This is the top of a hollow arm that carries a spinning blade out from a lifting column. Measure x outward from the centreline of the arm's neck and y rearward from the front edge of its end plate. The neck is a tube 30 mm wide that runs from y 80 to 143. The end plate stands at x 211, from y 0 to 95. A strip on the column comes as near as x -20.5, and the band that closes the column's slot begins at y 127. The arm's floor lies 57 mm below, centre to centre. A stud for a sensor's spring hangs beneath at x 207, y 44. Arm and head weigh 12 kg, taken at x 354. Steam and fat surround it; 150 a year.

Neck and end plate don't line up: the end plate's front edge is 80 mm ahead of the neck. A straight tube as wide as the end plate would meet only 15 mm of the neck, so the arm is a welded box with a crank, and this lid sets its plan.

I laser-cut it from 2 mm stainless steel 304. The front edge starts 60 mm back at the neck, slants forward to zero by x 169 and runs straight to the end plate. The rear edge goes from y 126 at the neck to y 95. That leaves 1 mm to the column's band and 3.5 mm to its strip.

The arm's weight bends the box by 118 N x 0.354 m = 42 N m. Over 57 mm of depth that pulls the lid with about 730 N. At its narrowest near the neck it is 66 mm wide, so the stress is about 6 MPa. It has no openings, because fat would drip into the arm through them.

The model, in build123d:

```python
"""Arm lid. x here is the brief's plus 156, y the brief's less 50; z runs up from the bench that the machine stands on."""

from build123d import *

ARM_Z1 = 1134
ARM_T = 2
ARM_Y0 = -50
BULKHEAD_X = 367
ARM_PLAN = [(BULKHEAD_X, ARM_Y0), (325, ARM_Y0), (139, 10), (139, 76), (190, 76), (BULKHEAD_X, 45)]


def outline(points, plane=Plane.XY, radius=0):
    """A closed sketch through points; a third number, or radius, rounds a corner."""
    with BuildSketch(plane) as sketch:
        with BuildLine():
            Polyline(*[p[:2] for p in points], close=True)
        make_face()
        for p in points:
            if size := p[2] if len(p) > 2 else radius:
                fillet(sketch.vertices().sort_by_distance((*p[:2], 0))[0], size)
    return sketch.sketch


def slab(points, plane, thickness, radius=0, mode=Mode.ADD):
    extrude(outline(points, plane, radius), thickness, dir=plane.z_dir, mode=mode)


with BuildPart() as lid:
    slab(ARM_PLAN, Plane.XY.offset(ARM_Z1 - ARM_T), ARM_T)

result = lid.part
```
